A robot's fork carries two bundles of paper tubes, 100 mm high, on a flat blade. Their inner sides lie 60 mm either side of the fork's centreline, and this part must keep them from drifting across the middle. It also ties the tops of four posts to a crossbar. With x forward from the fork's root, the crossbar's top has M4 threads at x = 19, y = ±20. The posts, 10 mm across with M4 threads, end at the same level at x = 40 and 110, y = ±38; that level is 50 mm above the blade. A 3 kg bundle pushes sideways with up to 24 N. The blade ends at x = 297, and 300 are needed yearly.

Crossbar and posts end at one level, so a flat plate joins them, and at half the bundles' height its edges can serve as the guide.

The rear part is 122 mm long and 100 wide: it covers the posts and catches the rear of a bundle after 10 mm of drift. In front of the posts only a tongue goes on, 20 mm wide, to x = 260, so that neither bundle can cross the middle. With 24 N at its tip the tongue sees 24 × 138 / 267 = 12 MPa, which is little for 7075-T6 at 4 mm.

The screws into the crossbar are countersunk; those on the posts have ordinary heads. The outline, with 2 mm corners, and the posts' holes are laser cut, and the plate is tumbled to take the burr off edges that touch paper.

CAD program (CadQuery, mm):

```python
"""Top plate."""

import cadquery as cq

CLEARANCE = {2.5: 2.9, 3: 3.4, 4: 4.5, 5: 5.5, 6: 6.6, 8: 9}
PLATE_CORNER = 2
HEAD_THICK = 12
BAR_THICK = 14
TOP_PLATE_THICK, TOP_PLATE, TONGUE = 4, (122, 100), (260, 20)
POST_X = (40, 110)
POST_Y = 38
PLATE_SCREW_Y = 20


def countersink(plate, places, thread):
    """Holes for countersunk screws, whose heads lie level with the top of the plate."""
    head = 1.12 * thread
    return (
        plate.faces(">Z")
        .workplane(origin=(0, 0, 0))
        .pushPoints(places)
        .cskHole(CLEARANCE[thread], 2 * head, 90)
    )


BAR_X = HEAD_THICK + BAR_THICK / 2
TOP_SCREWS = [(BAR_X, side * PLATE_SCREW_Y) for side in (1, -1)]
POSTS = [(x, side * POST_Y) for x in POST_X for side in (1, -1)]


def both_sides(half):
    return half + [(x, -y) for x, y in half[::-1] if y]


TOP_OUTLINE = both_sides([(0, TOP_PLATE[1] / 2), (TOP_PLATE[0], TOP_PLATE[1] / 2), (TOP_PLATE[0], TONGUE[1] / 2), (TONGUE[0], TONGUE[1] / 2)])


def cut_plate(points, holes, d, thick):
    return (
        cq.Workplane("XY")
        .polyline(points[::-1])
        .close()
        .extrude(thick)
        .edges("|Z")
        .fillet(PLATE_CORNER)
        .faces(">Z")
        .workplane(origin=(0, 0, 0))
        .pushPoints(holes)
        .hole(d)
    )


def top_blank():
    return cut_plate(TOP_OUTLINE, POSTS, CLEARANCE[4], TOP_PLATE_THICK)


result = countersink(top_blank(), TOP_SCREWS, 4)
```
